- Rotating outer shell of a drone motor that hangs with its propeller underneath.
- Datum: rotor axis, z = 0 on the face that the propeller hub bolts to, z up into the motor; mm.
- Hub: two M4 screws, 32 apart, reaching 5.3 in from the face.
- Shaft: Ø12.01 seat from z 0.5 to 5.5, then a Ø14 collar.
- Magnet ring: Ø65 outside, z 8 to 19, bonded in.
- Fixed parts to clear: windings down to z 7, a flange at z 22.5.
- Thrust 45 N upward, torque 1.3 N m, up to 4,500 rpm.
- The windings need cooling air; spray gets in.
- 400 a year.

Runout matters most here, because magnets and shaft must share one axis. So the bell is turned, with magnet seat and shaft bore cut in one chucking.

The shaft bore is 11.97 mm, a 0.04 mm press on the diameter. That grips with well over 10 N m, where the motor gives 1.3. Thrust pushes the floor up against the shaft's collar, so the press fit doesn't carry it.

The floor is 5.5 mm thick out to 24 mm radius, which gives the M4 screws their full thread. Beyond that 2.5 mm is enough. A ledge at z = 8 sets the magnet ring's height, and the seat leaves 0.06 mm on the diameter for adhesive. The rim round it is about 1 mm thick and ends 1 mm below the fixed flange.

Twelve 6 mm holes in the thin part of the floor let air through and water out. 7075-T6 keeps the spinning mass low and the threads strong.

The part in CadQuery (millimetres):

```python
"""Motor bell. The hub's face lies at z = -55 here: add 55 to get the brief's z."""

import math
import cadquery as cq

SIDES = (1, -1)  # either side of the rotor axis, along x


def sin(degrees):
    return math.sin(math.radians(degrees))


def cos(degrees):
    return math.cos(math.radians(degrees))


BELL = ([(23.6, -55), (24, -54.6), (24, -52), (32.5, -52), (33.5, -51), (33.5, -33.8), (33.2, -33.5)],
        [(5.985, -55), (5.985, -49.8), (6.3, -49.5), (31.5, -49.5), (31.5, -47), (32.53, -47), (32.53, -33.9), (32.9, -33.5)])
BELL_VENTS = [(27.7 * cos(a), 27.7 * sin(a)) for a in range(15, 360, 30)]
BELL_VENT = 6
POST_X = 16

outer, inner = BELL
bell = cq.Workplane("XZ").polyline(outer + inner[::-1]).close().revolve(360, (0, 0), (0, 1))

vents = cq.Workplane("XY", origin=(0, 0, -53)).pushPoints(BELL_VENTS).circle(BELL_VENT / 2).extrude(4)
posts = (
    cq.Workplane("XY", origin=(0, 0, -56))
    .pushPoints([(side * POST_X, 0) for side in SIDES])
    .circle(4 / 2)
    .extrude(7)
)

result = bell.cut(vents).cut(posts)
```
